This bracket stands on the travelling head of a laboratory pipetting machine and pulls the upper end of a cable chain to and fro over 300 mm.

Positions are from the head's top plate (z = 0), the chain's centreline (x = 0) and the chain's upper mouth (y = 0, with the wires leaving toward +y).

- Chain end: a steel plate 14 mm wide, from y = -20 to 0, its upper face at z = 76.5. It has two M3 threads at x = ±4, y = -10.
- The chain is 24 mm wide and fills the height below that plate.
- A fixed tray under the chain reaches x = 15. Its underside is only 3 mm above the top plate where this passes beneath.
- The top plate is 10 mm aluminium. A 22 mm wire opening in it is centred on x = 48, y = 10.
- The cabinet's roof is at z = 86.5.
- The wires must be tied behind the mouth.
- Worst load: 66 N along y, the stalled drive's full pull, if the chain sticks.
- Quantity: 200 a year.

The chain has to be held from above, while the tray blocks the space beneath it. A Z-shaped bracket gets round both: a foot on the top plate, an upright beside the tray and an arm over the chain. It is 2 mm aluminium sheet, laser-cut and bent twice.

The upright's inner face is at x = 17, which clears the tray by 2 mm. The foot turns outward. Turned inward, its M4 screw heads would stand 2 + 2.2 = 4.2 mm high and hit the tray, which passes at 3 mm. It stops at x = 36, 1 mm before the wire opening.

The bracket is 43 mm wide along the travel, so a sticking chain loads the upright edgewise. That width also covers the 20 mm chain end and leaves room for two 3.4 mm tie holes, 12 mm behind the mouth.

The arm's upper face is at z = 78.5. With low button heads on the M3 screws, about 6 mm remains under the roof.

The part in OpenSCAD (millimetres):

```openscad
// Chain mast.
// The brief's zero point (top plate, chain's centreline, upper mouth)
// lies at x = 38, y = -30, z = 688 here; the axes point the same way.

$fn = 96;

CHAIN_H = 15;
CHAIN_R = 28;
CHAIN_HOLES = 8;
CHAIN_RISE = 2 * CHAIN_R + CHAIN_H;
Y_CHAIN_U = 38;
Y_CHAIN_Z = 692.5;
MAST_V = -30;
TOP_Z = 678;
TOP_T = 10;
CLEARANCE_M3 = 3.4;
CLEARANCE_M4 = 4.5;

low = TOP_Z + TOP_T + 1;  // middle of the foot's thickness
high = Y_CHAIN_Z + CHAIN_RISE + 2;  // middle of the top's thickness
mast_u = 56;  // middle of the upright's thickness
foot_end = 74;
top_end = Y_CHAIN_U - 15;
start = MAST_V - 25;
end = MAST_V + 18;
t = 2;
r = 2 * t;  // outside radius of the bends
eps = 0.01;

function row(count, pitch, middle = 0) =
    [for (k = [0 : count - 1]) middle + pitch * (k - (count - 1) / 2)];

function arc(centre, radius, from, to, steps = 24) =
    [for (k = [0 : steps])
        let (a = from + (to - from) * k / steps)
        centre + radius * [cos(a), sin(a)]];

// A bent sheet, seen along y
module profile() {
    foot_bend = [mast_u - t / 2 + r, low - t / 2 + r];
    top_bend = [mast_u + t / 2 - r, high + t / 2 - r];
    polygon(concat(
        [[foot_end, low - t / 2], [foot_end, low + t / 2]],
        arc(foot_bend, r - t, 270, 180),
        arc(top_bend, r, 0, 90),
        [[top_end, high + t / 2], [top_end, high - t / 2]],
        arc(top_bend, r - t, 90, 0),
        arc(foot_bend, r, 180, 270)
    ));
}

// A hole through the sheet whose middle is at z
module hole(x, y, z, d) {
    translate([x, y, z - t / 2 - eps])
        cylinder(d = d, h = t + 2 * eps);
}

difference() {
    translate([0, end, 0])
        rotate([90, 0, 0])
            linear_extrude(end - start)
                profile();

    // mast screws
    for (y = [-48, -36])
        hole(68, y, low, CLEARANCE_M4);

    // chain end screws
    for (x = row(2, CHAIN_HOLES, Y_CHAIN_U))
        hole(x, MAST_V - 10, high, CLEARANCE_M3);

    // cable tie
    for (x = row(2, 10, Y_CHAIN_U))
        hole(x, MAST_V + 12, high, 3.4);
}
```
